The motors and board of a pool robot sit in a dry box that is closed by a dished lid, 16 mm deep, with a flat flange. Design the seal between them.

The box's rim has a groove 4.8 mm wide and 2.35 mm deep, with 0.8 mm fillets along its floor. Its centreline is a rectangle of 88 x 261 mm with corners of 9 mm radius. The lid's flange comes down flat on the rim, held by fourteen 3.5 mm screws outside the groove, at most 78 mm apart. Both parts are glass-filled plastic.

Outside is chlorinated pool water at 5 m, so 0.5 bar; inside is air, with traces of grease. The lid is opened only for repair, and the seal must lie in its groove by itself while the lid is put on. Quantity: 20,000 a year.

The groove sets the path, so what is left to choose is the section and the rubber. Nitrile stands pool water and grease. At this section a flat ring can be cut from sheet in one stroke, in one piece, so there is no joint that could leak.

The sheet is 3 mm thick. In a groove of 2.35 mm the lid squeezes it by 0.65 mm, or 22%, which leaves contact even where the lid bows a little between screws.

Rubber changes shape but not volume, so the section must not fill the groove. At 3.2 mm wide it has 9.6 mm², against about 11 mm² in the groove, and the lid can still close on the rim. The width also leaves 0.8 mm on each side, so the ring lies flat on the floor and not on its fillets. The corners follow the 9 mm centreline.

The part in build123d (millimetres):

```python
"""Box gasket."""

import math
from build123d import *

DRAFT = 1.0
BOX_X = 40
BOX_Y = 126.5
GASKET_W = 3.2
GASKET_H = 3
GASKET_X, GASKET_Y, GASKET_R = BOX_X + 4, BOX_Y + 4, 9


def tan(degrees):
    return math.tan(math.radians(degrees))


def slab(w, l, r, z0, z1, draft=DRAFT, at=(0, 0), on=Plane.XY):
    """A block with corner radius r, w by l at z0 and narrowing by the draft toward z1."""
    def outline(z, less):
        wire = Wire.make_rect(w - 2 * less, l - 2 * less)
        return on * Pos(*at, z) * (wire.fillet_2d(r - less, wire.vertices()) if r else wire)

    return Solid.make_loft([outline(z0, 0), outline(z1, abs(z1 - z0) * tan(draft))], ruled=True)


def gasket_ring(width, z0, z1):
    outer, inner = (slab(2 * GASKET_X + more, 2 * GASKET_Y + more, GASKET_R + more / 2, z0, z1, 0) for more in (width, -width))
    return outer - inner


with BuildPart() as gasket:
    add(gasket_ring(GASKET_W, 0, GASKET_H))

result = gasket.part
```
